- Keeps an upper and a lower frame rail from shifting against each other when an aircraft lands on its rear wheels.
- Both rails are 25 mm square aluminium tubes, level and parallel, with centres 120 mm apart in height.
- Measured from the craft's middle plane, the upper rail's outer face lies at 189.5 mm and the lower rail's inner face at 192.5 mm.
- Shear to carry: up to 440 N, in either direction.
- It is joined to the rails for good while the frame is in its jig.
- Yearly need: two, one for each side.

Shear that can act either way calls for two crossed diagonals, one pulling while the other pushes. The rail faces leave a 3 mm step between them, so a flat 3 mm plate touches both without packing. 6061 matches the rails for welding, and a laser cuts the cross in one piece.

Each arm is 18 mm wide and spans 160 mm along the rails for 120 mm of height. At that slope each carries 440 / 0.6 / 2 = 370 N, or 7 MPa. The arm in compression is free over about 79 mm between rail and crossing, and would buckle only above 4 kN.

The round ends lie on the rails' flat sides, where there is room for a weld. The four inner corners have 9 mm radii.

The part in FreeCAD (millimetres):

```python
"""Side brace. A cross between the upper and the lower rail, which keeps the two from shearing."""

import math
import FreeCAD as App
import Part
from FreeCAD import Vector

BULKHEAD_T = 3
RAIL_Z = (345, 465)
BRACE_L = 160
BRACE_W = 18


def slot(length, width, thickness):
    """A flat bar along x with round ends, its length given between the end centres."""
    x, r = length / 2, width / 2
    outline = Part.Wire([
        Part.LineSegment(Vector(-x, -r, 0), Vector(x, -r, 0)).toShape(),
        Part.Arc(Vector(x, -r, 0), Vector(x + r, 0, 0), Vector(x, r, 0)).toShape(),
        Part.LineSegment(Vector(x, r, 0), Vector(-x, r, 0)).toShape(),
        Part.Arc(Vector(-x, r, 0), Vector(-x - r, 0, 0), Vector(-x, -r, 0)).toShape(),
    ])
    return Part.Face(outline).extrude(Vector(0, 0, thickness))


high = RAIL_Z[1] - RAIL_Z[0]
angle = math.degrees(math.atan2(high, BRACE_L))
bar = slot(math.hypot(BRACE_L, high), BRACE_W, BULKHEAD_T)
rising, falling = [bar.rotated(Vector(0, 0, 0), Vector(0, 0, 1), way * angle) for way in (1, -1)]
cross = rising.fuse(falling).removeSplitter()

# the four upright edges where the bars meet
inner = [e for e in cross.Edges if math.hypot(e.CenterOfMass.x, e.CenterOfMass.y) < BRACE_W]
result = cross.makeFillet(BRACE_W / 2, inner)
Part.show(result)
```
